- Hangs an air slide under the plate of a soldering head and holds it square, so that the tips it carries come down where the camera has found the terminals.
- Datum: the plate's underside (z = 0) and the robot shaft's axis. M5 screws come down through the plate at (37, -3) and (50, -3). Two 4 mm dowels stand 4 mm out of it at (18, -3) and (43.5, -3).
- The slide's back lies in the plane y = -8. Its body spans x = 12 to 52 and z = -11 to -79. It has M4 threads, 8 deep, at x = 18 and 46, z = -25 and -65.
- The slide also has one round and one oblong 4 mm dowel hole, 5 deep, at x = 32, z = -25 and -65.
- Force: up to 85 N upward at y = -30.
- Number needed: 1,000 a year.

Position matters here more than strength. The piece is a plain 6061 block, 48 x 10 x 79 mm, milled so that its top and its slide face are square to each other. A bent sheet would leave that angle to the press brake.

The 10 mm thickness comes from the M5 threads in the top edge, which keep 2.5 mm of metal on either side. The force bends the block with 85 x 27 = 2,300 N mm, or, across a row of its holes, 2,300 / (35 x 10² / 6) = 4 MPa.

Of the plate's two dowels, the one at x = 43.5 enters a round hole and locates. The one at x = 18 enters a slot 4.02 wide and 1 mm longer, which points to the first, so a small error in their spacing does not jam them. For the slide, two dowels are pressed into the block, and the slide's own oblong hole does the same job. Four 4.5 mm holes let M4 screws through from behind.

The model, in build123d:

```python
"""Slide bracket. x and y are the brief's; the plate's underside is at z = 70 here, so heights are 70 more than in the brief."""

import math
from build123d import *

PITCH = {3: 0.5, 4: 0.7, 5: 0.8, 6: 1, 8: 1.25, 10: 1.5}  # ISO coarse threads
CLEAR = {3: 3.4, 4: 4.5, 5: 5.5, 6: 6.6, 8: 9, 10: 10.5}
FIT = 0.02
DOWEL_TRAVEL = 1  # a dowel that only clocks a piece meets a slot, which is this much longer than wide


def polar(r, angle, at=(0, 0)):
    return at[0] + r * math.cos(math.radians(angle)), at[1] + r * math.sin(math.radians(angle))


def grid(xs, ys):
    return [(x, y) for x in xs for y in ys]


def both(v):
    return -v, v


QUILL_Z = 86
CLAMP_FLANGE_T = 8
PIN = 4
PIN_OUT = 4
TOOL_T = 8
TOOL_TOP = QUILL_Z - CLAMP_FLANGE_T
TOOL_Z = TOOL_TOP - TOOL_T
SLIDE_X = 32
SLIDE_BACK = -8
SLIDE_Z = (-9, 59)
HANGER_W, HANGER_T = 48, 10
HANGER_BOLTS, SLIDE_SCREWS = grid((37, 50), [SLIDE_BACK + HANGER_T / 2]), grid([SLIDE_X + s for s in both(14)], (5, 45))
HANGER_PINS, SLIDE_PINS = grid((18, 43.5), [SLIDE_BACK + HANGER_T / 2]), grid([SLIDE_X], (5, 45))


def shape(points, plane=Plane.XY, r=0):
    """A polygon, with its corners rounded."""
    with BuildSketch(plane) as s:
        with BuildLine():
            Polyline(points, close=True)
        make_face()
        if r:
            fillet(s.vertices(), r)
    return s.sketch


def oblong(x0, x1, y0, y1, r=0, plane=Plane.XY):
    return shape([(x0, y0), (x1, y0), (x1, y1), (x0, y1)], plane, r)


def discs(d, places, plane=Plane.XY):
    with BuildSketch(plane) as s, Locations(*places):
        Circle(d / 2)
    return s.sketch


def level(z):
    return Plane.XY.offset(z)


def rise(sketch, amount, taper=0, mode=Mode.ADD):
    extrude(sketch, amount, dir=(0, 0, 1), mode=mode) if not taper else add(drafted(sketch, amount, taper), mode=mode)


def drafted(sketch, amount, taper):
    """A sketch drawn up (or down) along z, narrowing by the draft angle."""
    faces = [f if f.normal_at().Z * amount > 0 else -f for f in sketch.faces()]
    return [Solid.extrude_taper(f, (0, 0, amount), taper) for f in faces]


def rod(d, z0, z1, places=((0, 0),), plane=Plane.XY, mode=Mode.ADD):
    extrude(discs(d, places, plane.offset(z0)), z1 - z0, dir=plane.z_dir, mode=mode)


def bore(d, z0, z1, places=((0, 0),), plane=Plane.XY):
    rod(d, z0, z1, places, plane, Mode.SUBTRACT)


def block(x0, x1, y0, y1, z0, z1, r=0, mode=Mode.ADD):
    rise(oblong(x0, x1, y0, y1, r, level(z0)), z1 - z0, mode=mode)


def holes(steps, face, way, places, plane=Plane.XY):
    """Stepped holes from their (diameter, depth) corners; they go along the plane's normal or (way < 0) against it."""
    outline = [(0, 0), *((d / 2, depth) for d, depth in steps)] + [(0, steps[-1][1])] * (steps[-1][0] > 0)
    tool = Solid.revolve(shape(outline, Plane.XZ).face(), 360, Axis.Z)
    add([Plane(plane.from_local_coords((x, y, face)), plane.x_dir, plane.z_dir * math.copysign(1, way)) * tool for x, y in places], mode=Mode.SUBTRACT)


def slot_ends(at, toward):
    """The centres of the ends of a dowel's slot, which points to the pin or spigot that locates the piece."""
    angle = math.degrees(math.atan2(toward[1] - at[1], toward[0] - at[0]))
    return [polar(s, angle, at) for s in both(DOWEL_TRAVEL / 2)]


def dowel_slot(d, z0, z1, at, toward, plane=Plane.XY):
    with BuildSketch(plane.offset(z0)) as s:
        SlotCenterPoint(at, slot_ends(at, toward)[0], d + FIT)
    extrude(s.sketch, z1 - z0, dir=plane.z_dir, mode=Mode.SUBTRACT)


def drill_depth(d, depth):
    return depth + 2.5 * PITCH[d]


def blind(d, depth, drill, floor):
    """A tapped or reamed length, and under it the drill's, which ends in its point."""
    return [(d, 0), (d, depth), (drill, depth), (drill, floor), (0, floor + 0.3 * drill)]


def tapped(d, face, depth, places, plane=Plane.XY):
    """Blind tapped holes; a negative depth goes down."""
    holes(blind(d, abs(depth), d - PITCH[d], drill_depth(d, abs(depth))), face, depth, places, plane)


ACROSS = Plane((0, 0, 0), (1, 0, 0), (0, -1, 0))  # places are (x, z); depth runs toward -y

with BuildPart() as p:
    block(SLIDE_X - HANGER_W / 2, SLIDE_X + HANGER_W / 2, SLIDE_BACK, SLIDE_BACK + HANGER_T, SLIDE_Z[0], TOOL_Z)
    bore(CLEAR[4], *both(HANGER_W), SLIDE_SCREWS, ACROSS)
    bore(PIN, *both(HANGER_W), SLIDE_PINS, ACROSS)
    tapped(5, TOOL_Z, -13.5, HANGER_BOLTS)
    holes(blind(PIN + FIT, PIN_OUT + 1, PIN - 0.2, PIN_OUT + 2), TOOL_Z, -1, HANGER_PINS[1:])
    dowel_slot(PIN, TOOL_Z - PIN_OUT - 1, TOOL_Z, *HANGER_PINS)

result = p.part
```
